Behind the ball screw of a dispensing robot's vertical axis, this part ties two guide blocks to the carrier that holds the head. From the screw's axis and the unit's underside, with the slide at home, the block faces lie 24 mm back, centred at heights 135 and 178, each with M3 threads 25 mm across and 20 mm up, and the carrier's back lies 16 mm back with four M5 screws coming through at ±23 mm, heights 148 and 178. The head's weight brings 4 N m of tilting, and at the ends of travel it meets a pair of 10 mm rubber bumpers with about 1 kN, after 4 mm up or 96 mm down: the upper pair at height 201, ±23 mm less 6, that is ±17 mm across and 18 mm back, the lower at height 24, ±23 mm across and 20 mm back; 300 are built a year.

With only 8 mm between blocks and carrier, a flat plate does the job. It also settles the order of assembly: the block screws go in from the front, and the carrier then covers most of them. I mill it from 6061 at 60 x 77 x 8 mm.

The eight M3 heads sink 3.4 mm, so they stay below the face that the carrier sits on, and 4.6 mm remains under them. The four M5 threads go through the full 8 mm. The tilting moment over their 30 mm spacing gives 4/0.03 = 133 N, or 67 N for each of two screws. A stop at the bumpers loads them more. Even if its whole 1 kN came from the cartridge, about 110 mm in front of the joint, the pull would be 1000 x 0.11/0.03/2 = 1830 N a screw, under a preload of about 3 kN. Friction carries the 1 kN itself: 4 x 3 x 0.15 = 1.8 kN.

The plate runs from height 120 to 197. Its ends are therefore the faces that meet the bumpers, 4 mm above home and 96 mm below, and no separate stop is needed.

CAD program (CadQuery, mm):

```python
"""Slider."""

import cadquery as cq

CLEARANCE = {3: 3.4, 4: 4.5, 5: 5.5, 6: 6.6}
COUNTERBORE = {3: 6, 4: 7.5, 5: 9.5}
SLIDER_Y, SLIDER_Z, Z_BLOCK_ZS = (16, 24), (120, 197), (135, 178)
YOKE_Z = 136


def both(v, centre=0):
    return centre - v, centre + v


Z_BLOCK_SEATS = [(x, z) for x in both(12.5) for c in Z_BLOCK_ZS for z in both(10, c)]
YOKE_SEATS = [(x, z) for x in both(23) for z in (YOKE_Z + 12, SLIDER_Z[1] - 19)]

front = cq.Workplane("XZ", origin=(0, SLIDER_Y[0], 0))

plate = (
    cq.Workplane("XY")
    .box(60, SLIDER_Y[1] - SLIDER_Y[0], SLIDER_Z[1] - SLIDER_Z[0], centered=(True, False, False))
    .translate((0, SLIDER_Y[0], SLIDER_Z[0]))
    .copyWorkplane(front)
    .pushPoints(Z_BLOCK_SEATS)
    .cboreHole(CLEARANCE[3], COUNTERBORE[3], 3.4)
    .copyWorkplane(front)
    .pushPoints(YOKE_SEATS)
    .hole(5)
)

result = plate
```
